A motor drives two ball screws at equal speed through a train of three gears, 80 mm from centre to centre; one shape should serve all three shafts. Torque reaches 11 N m at 480 rpm, with grease. Heights are from the lower face of the screws' bearing units. Each screw has a hexagonal locknut, 30 mm across its flats, from 0.5 to 11.5 mm below that face, then a shoulder at 12 mm and a 16 mm seat, 19.5 mm long. The motor's like seat starts at a shoulder 15 mm above the face. Every seat has a 5 × 5 × 16 key, and an M5 screw with a 25 mm washer at its end. A plate comes as near as 38 mm below the face. That makes 450 gears a year.

Equal speeds at 80 mm centres give 40 teeth of module 2. The tooth force is 11 / 0.04 = 275 N, and on a 15 mm face it causes 275 / (15 × 2 × 0.39) = 24 MPa at the root. C45 needs no hardening for that.

The locknut is in the way, so the toothed face has a recess 36 mm across and 11 mm deep that goes over it. The teeth then start 1 mm below the bearing. A 40 mm hub behind them brings the length to 31 mm and leaves 20 mm of bore, half a millimetre more than the shaft's seat, so the washer clamps the gear.

Turned over, the same gear fits the motor: its hub meets the higher shoulder, its teeth lie level with the others, and the recess takes the washer.

The blank is turned with bore and recess in one set-up, broached for the key and hobbed on its bore, then blackened.

The part in CadQuery (millimetres):

```python
"""Lift gear. Its recess takes a screw's locknut, so that the teeth run close to the bearing.
z = 0 is the recessed face, which on a screw lies 1 mm below the bearing unit's lower face; the hub points down."""

from math import acos, cos, degrees, radians, sin, tan
import cadquery as cq


class GEAR:
    module = 2
    teeth = 40
    pressure_angle = 20
    backlash = 0.12
    root_r = 0.6
    width = 15
    length = 31
    hub = 40
    bore = 16
    recess = 36
    recess_h = 11


GEAR_CENTRES = GEAR.module * GEAR.teeth
GEAR_TOOTH = 360 / GEAR.teeth
KEY = (5, 16)
KEYWAYS = (3, 2.3)


def gear_outline():
    """The blank: outside from the recessed face to the hub's end, then inside the same way."""
    g, tip = GEAR, GEAR_CENTRES / 2 + GEAR.module
    outside = [(tip - 0.5, 0), (tip, -0.5), (tip, 0.5 - g.width), (tip - 0.5, -g.width), (g.hub / 2, -g.width), (g.hub / 2, 0.5 - g.length), (g.hub / 2 - 0.5, -g.length)]
    inside = [(g.recess / 2 + 0.5, 0), (g.recess / 2, -0.5), (g.recess / 2, -g.recess_h), (g.bore / 2 + 0.5, -g.recess_h), (g.bore / 2, -g.recess_h - 0.5), (g.bore / 2, 0.5 - g.length), (g.bore / 2 + 0.5, -g.length)]
    return outside, inside


def tooth_gap():
    """The gap that follows the tooth on +x: two flanks, each an arc through three points of the involute that the hob cuts, and a rounded root."""
    g, pitch = GEAR, GEAR_CENTRES / 2
    base, root, over = pitch * cos(radians(g.pressure_angle)), pitch - 1.25 * g.module, pitch + 1.1 * g.module
    involute = lambda r: degrees(tan(acos(base / r)) - acos(base / r))
    half = lambda r: GEAR_TOOTH / 4 + degrees(g.backlash / 4 / pitch) + involute(r) - involute(pitch)

    def spot(r, angle):
        a = radians(GEAR_TOOTH / 2 + angle)
        return r * cos(a), r * sin(a)

    floor = half(root + g.root_r) - degrees(g.root_r / root)
    outline = cq.Workplane("XY")
    for side in (-1, 1):
        start, middle, end = (spot(r, side * half(r)) for r in (over, pitch, root + g.root_r))
        outline = (
            outline.moveTo(*start)
            .threePointArc(middle, end)
            .tangentArcPoint(spot(root, side * floor), relative=False)
        )
    return (
        outline.lineTo(*spot(root, -floor))
        .moveTo(*spot(over, -half(over)))
        .lineTo(*spot(over, half(over)))
        .wire()
        .extrude(-g.width)
    )


(outside, inside), gap = gear_outline(), tooth_gap().val()
gaps = cq.Workplane("XY").polarArray(0, 0, 360, GEAR.teeth).eachpoint(lambda loc: gap.moved(loc))
keyway = (
    cq.Workplane("XY", origin=(0, 0, -GEAR.length / 2))
    .box(GEAR.bore / 2 + KEYWAYS[1], KEY[0], GEAR.length, centered=(False, True, True))
)

result = (
    cq.Workplane("XZ")
    .polyline(outside + inside[::-1])
    .close()
    .revolve(360, (0, 0, 0), (0, 1, 0))
    .cut(gaps)
    .cut(keyway)
)
```
